A standing display figure is clamped to its base by two vertical tie rods. This part lies under the base's plywood top and takes their pull. Positions are from the figure's middle, x across and y to the rear.

- Rods: M10 at x ±38, y 12. Each pulls with 2.3 kN through a disc spring of 23 mm outside diameter, which bears on this part from below.
- A 10 mm conduit passes at x −38, y −5.
- The plywood is 18 mm thick and must not crush over years of load.
- Free space under it: x ±118, y from −145 to 63, where a cable gland ends.
- Dry indoor air with changing humidity.
- 12 a year.

On bare plywood, each spring would press with 2,300 N on a 23 mm ring with an 11 mm hole: about 7 MPa, enough to dent it in time. A stiff plate spreads that load.

I use mild steel 4.76 mm thick, 200 × 190 mm, laser-cut and zinc plated. It needs no bend or thread, so cutting finishes its shape. It reaches from y −130 to y 60, which leaves 3 mm to the gland.

The rod holes are 11 mm, for easy entry from below. The conduit's hole is 10.5 mm. Its edge is 11.75 mm from the rod hole's axis, so a centred spring of 11.5 mm radius still bears on whole metal. That leaves only 0.25 mm, and the rod can stand 0.5 mm off the middle of its hole, so push this rod and its spring away from the conduit while tightening the nut. Between the two holes, 6.25 mm of steel remains. The corners have 8 mm radii. At about 1.4 kg, the plate also puts useful weight low in the figure.

The part in build123d (millimetres):

```python
"""Foot plate."""

from build123d import *

SIDES = (1, -1)
FOOT_PLATE = (200, 190, 4.76)  # spreads the pull of the tie rods
FOOT_PLATE_Y = -35
ANKLE_X = 38
ANKLE_Y = 12
CORD_WAY = 17
CONDUIT_D = 10
RISER = (-ANKLE_X, ANKLE_Y - CORD_WAY)

with BuildPart() as plate:
    with BuildSketch():
        with Locations((0, FOOT_PLATE_Y)):
            RectangleRounded(*FOOT_PLATE[:2], 8)
        with Locations(*((s * ANKLE_X, ANKLE_Y) for s in SIDES)):
            Circle(5.5, mode=Mode.SUBTRACT)
        with Locations(RISER):
            Circle(CONDUIT_D / 2 + 0.25, mode=Mode.SUBTRACT)
    extrude(amount=FOOT_PLATE[2])

result = plate.part
```
